Sensors beside a moving table need a lid against fingers and stray light. Their housing is 200 mm long and 30 high; from the middle of its outer bottom edge it has M3 threads at x -85, -15 and 55, z 5. A guard web on the table slides over at z 45, reaching 3 mm outside the housing, and at the end of the overrun its rear edge stops at x -110, where it must still overlap the lid. Screw heads on the table pass 16.4 mm inside the housing's outer face, up to the web, and must not be touched. The lid carries no load beyond a hand's touch, lives in dry room air, and is needed twenty times a year.

One bend is enough: an upright side screwed to the housing, and a top turned inwards over the sensors. The side is 44 high, so the web slides 1 mm above it. The top is 16 wide, and its edge ends 14.5 inside the housing's outer face, 1.9 mm short of the passing screw heads.

The length follows the web. The lid starts at x -112, 12 mm past the housing, and so keeps a 2 mm lap at the end of the overrun. At the other end it stops level with the housing, which makes 212 in all.

I choose 1.5 mm 5052-H32 sheet, bent with an inner radius of 1.5. It stands a hand's touch, and its outer face stays under the web. Laser cutting and one bend need no tool of their own. Three 3.4 mm holes take the screws. The edges are tumbled, as hands reach here, and the lid is black anodised.

The model, in CadQuery:

```python
"""Sensor cover. Its origin is the middle of its own length, at x -6 on the housing's outer bottom edge."""

import cadquery as cq

CLEARANCE = {3: 3.4, 4: 4.5, 5: 5.5}
STAGE_L = 200
COVER_T = 1.5
COVER_W, COVER_H = 16, 44
COVER_NOSE = 12  # reaches past the housing, under the table's guard web
SIDE_HOLE_Z = 5
COVER_TAPS = [(x, SIDE_HOLE_Z) for x in (-85, -15, 55)]
COVER_HOLES = [(x + COVER_NOSE / 2, z) for x, z in COVER_TAPS]
COVER_OUTLINE = [
    (0, 0),
    (COVER_T, 0),
    (COVER_T, COVER_H),
    (COVER_T - COVER_W, COVER_H),
    (COVER_T - COVER_W, COVER_H - COVER_T),
    (0, COVER_H - COVER_T),
]

cover = (
    cq.Workplane("YZ")
    .polyline(COVER_OUTLINE)
    .close()
    .extrude((STAGE_L + COVER_NOSE) / 2, both=True)
)

# the bend, outside and inside
cover = cover.edges(cq.selectors.NearestToPointSelector((0, COVER_T, COVER_H))).fillet(2 * COVER_T)
cover = cover.edges(cq.selectors.NearestToPointSelector((0, 0, COVER_H - COVER_T))).fillet(COVER_T)

cover = (
    cover.copyWorkplane(cq.Workplane("XZ"))
    .pushPoints(COVER_HOLES)
    .hole(CLEARANCE[3], COVER_T)
)

result = cover
```
